A pallet truck's steering handle swivels on an upright spindle, and this housing holds the spindle's two ball bearings, 25 x 47 x 12 mm. It hangs under a 10 mm plate, fixed by six M6 screws on a 66 mm circle that come down from above; round it, from 42 mm radius, a peg moves in a slot of that plate. A ring-shaped angle sensor is held to its lower end by two M4 screws on a 60 mm circle. Someone leaning on the grips pulls with 300 N about 540 mm above the middle of the bearings. There are 500 trucks a year.

The pull tips the spindle with 300 N x 0.54 m = 162 N m, and the distance between the bearings decides what they feel. The housing is 56 mm long and puts them at its two ends, with centres 40 mm apart, so each takes about 4 kN.

It is turned from C45. Both seats are 46.98 mm, a press fit for the outer rings, and 14 mm deep, so each bearing sits 2 mm below the end face and cannot rub on plate or sensor. A bore of 41 mm between them leaves a shoulder for each ring.

The outside is 80 mm, which keeps 2 mm from the peg's slot and leaves 4 mm of steel outside the M6 threads. These are 14 mm deep in the upper face. The two M4 threads below are 10 mm deep. The surface is blackened, so the seats keep their size.

The model, in CadQuery:

```python
"""Turret housing."""

import cadquery as cq

SEAT_FIT = 0.02

TURRET_L = 56
TURRET_SEAT = 14

# holds two bearings 6005, and hangs under the 10 mm plate on six screws
seat, upper = 47 - SEAT_FIT, TURRET_L - TURRET_SEAT

turret_housing = (
    cq.Workplane("XZ")
    .polyline([
        (48 / 2, 0), (79 / 2, 0), (80 / 2, 0.5),
        (80 / 2, TURRET_L - 0.5), (79 / 2, TURRET_L), (48 / 2, TURRET_L),
        (seat / 2, TURRET_L - 0.5), (seat / 2, upper), (41 / 2, upper),
        (41 / 2, TURRET_SEAT), (seat / 2, TURRET_SEAT), (seat / 2, 0.5),
    ])
    .close()
    .revolve(360, (0, 0), (0, 1))
)

castor_screws = (
    cq.Workplane("XY", origin=(0, 0, TURRET_L))
    .polarArray(66 / 2, 0, 360, 6)
    .circle(6 / 2)
    .extrude(-14)
)

sensor_screws = (
    cq.Workplane("XY")
    .polarArray(60 / 2, 90, 360, 2)
    .circle(4 / 2)
    .extrude(10)
)

result = turret_housing.cut(castor_screws).cut(sensor_screws)
```
